A filter housing in a robot vacuum is shut by a cover that the user removes to change the filter. Dust must not be drawn in past its foot. Datum: the housing's centre line, seen from above.

- The cover's foot is a wall 2.2 mm thick. Its outer edge runs through (±109, -18), (±109, 88), (±43, 88) and (±43, 122.5), with 6 mm corners.
- Hard stops hold the foot 2.0 mm above the flat polypropylene lid below.
- A low tongue on that lid follows the same line, 2.5 mm inside it.
- Two screw bosses, 8.2 mm across, stand at (±116, 35). The lid ends at y = 124.5.
- Suction is about 2 kPa. The part must stay in place while the cover is off.
- 10,000 a year.

The stops fix the gap, so the squeeze depends only on the sheet I choose. Foam 3 mm thick, on a self-adhesive back of 0.05 mm, goes down to 1.95, a squeeze of 35%, which seals against light suction without bowing the cover.

I cut it as one closed ring. Strips would leave joints at the corners, and the two inward corners are where a strip would lift first.

The band is 4.1 mm wide. Its inner edge lies 2.3 mm inside the foot's outline, 0.2 mm off the tongue, so the tongue places the ring and keeps it from sliding. It doesn't hold the ring down: foam that clings to the foot lifts a loose ring off with the cover. So the sheet's adhesive is of a grade for polypropylene, and sticks the ring to the lid. The outer edge lies 1.8 mm outside the outline, so a cover that sits 0.2 mm to one side, as far as the tongue lets it, still presses on 2 mm of foam. More width isn't available: the ring passes the screw bosses with about 1 mm to spare, and it ends just short of the lid's rear edge.

The part in build123d (millimetres):

```python
"""Cover gasket."""

import math
from build123d import *

def slope(angle):
    return math.tan(math.radians(angle))


def both(half):
    """A symmetric outline from its +x half."""
    return [*half, *[(-p[0], *p[1:]) for p in reversed(half) if p[0]]]


def rect(x0, x1, y0, y1, radius=0):
    return [(x0, y0, radius), (x1, y0, radius), (x1, y1, radius), (x0, y1, radius)]


DRAFT = 1.0
DUCT_LEAN = 4
PORT = (100, 78, 96)  # into the dust box: width, from and to height
BOX_X = 143
BOX_Y = (-45.3, 91.5)
BOX_Z = (23, 108)
FILTER, FILTER_Y = (200, 90, 22), 35
FILTER_COVER = both([(109, -18, 6), (109, 88, 6), (43, 88, 6), (43, 122.5, 6)])
FOAM_T = 3
MESH_INSET = 5
INLET_SHAFT = rect(-28.6, 28.6, 104, 120, 3)


def outline(points, inset=0.0, height=0.0):
    """A closed wire through corners (x, y) or (x, y, radius), moved in by inset."""
    if sum(a[0] * b[1] - a[1] * b[0] for a, b in zip(points, [*points[1:], points[0]])) < 0:
        points = points[::-1]
    corners = []
    for k, point in enumerate(points):
        before, here, after = (Vector(*p[:2], height) for p in (points[k - 1], point, points[(k + 1) % len(points)]))
        a, b = (here - before).normalized(), (after - here).normalized()
        turn = math.atan2(a.cross(b).Z, a.dot(b))
        middle = Vector(-a.Y - b.Y, a.X + b.X).normalized()
        here += middle * (inset / math.cos(turn / 2))
        if len(point) > 2 and point[2]:
            radius = max(point[2] - inset * math.copysign(1, turn), 0.3)
            back = radius * abs(math.tan(turn / 2))
            corners.append((here - a * back, here + middle * math.copysign(radius / math.cos(turn / 2) - radius, turn), here + b * back))
        else:
            corners.append((here,))
    edges = []
    for corner, following in zip(corners, [*corners[1:], corners[0]]):
        if len(corner) == 3:
            edges.append(Edge.make_three_point_arc(*corner))
        edges.append(Edge.make_line(corner[-1], following[0]))
    return Wire(edges)


def block(points, start, end, draft=DRAFT, inset=0.0, on=Plane.XY):
    """An outline extruded from the height start to end, narrowing by its draft."""
    first = outline(points, inset, start)
    if not draft:
        return on * Solid.extrude(Face(first), (0, 0, end - start))
    return on * Solid.make_loft([first, outline(points, inset + abs(end - start) * slope(draft), end)], ruled=True)


def cut(*solids):
    add(list(solids), mode=Mode.SUBTRACT)


def gasket(outer, inner, thickness):
    with BuildPart() as foam:
        add(block(outer, 0, thickness, 0))
        cut(block(inner, 0, thickness, 0))
    return foam.part


def filter_seat(inset):
    x, y = FILTER[0] / 2 - inset, FILTER[1] / 2 - inset
    return rect(-x, x, FILTER_Y - y, FILTER_Y + y, 3)


def gasket_shapes():
    """Outline, opening and free thickness of each die-cut gasket; as fitted they are squeezed by 25 to 35%."""
    width, height = PORT[0] / 2, (PORT[2] - PORT[1]) / 2
    front = box_front(BOX_Z[1])

    def round_cover(grow):
        return [(x + grow * math.copysign(1, x), y + grow * math.copysign(1, y), r + (-grow if k in (2, 5) else grow)) for k, (x, y, r) in enumerate(FILTER_COVER)]

    return {"duct": (rect(-width - 6.5, width + 6.5, -height - 6.5, height + 6.5, 8), rect(-width - 0.5, width + 0.5, -height - 0.5, height + 0.5, 4), 6),
            "rim": (rect(-BOX_X - 2, BOX_X + 2, front - 2, BOX_Y[1] + 2, 14), rect(-BOX_X + 3.2, BOX_X - 3.2, front + 3.2, BOX_Y[1] - 3.2, 8.8), FOAM_T),
            "filter": (filter_seat(0), filter_seat(MESH_INSET), FOAM_T), "cover": (round_cover(1.8), round_cover(-2.3), FOAM_T),
            "fan": (rect(-32.5, 32.5, 100, 124, 3), INLET_SHAFT, 4)}


def box_front(z):
    return BOX_Y[0] - (z - BOX_Z[0]) * slope(DUCT_LEAN)


result = gasket(*gasket_shapes()['cover'])  # z = 0 is the face with the self-adhesive back, which is 0.05 thick and not drawn
```
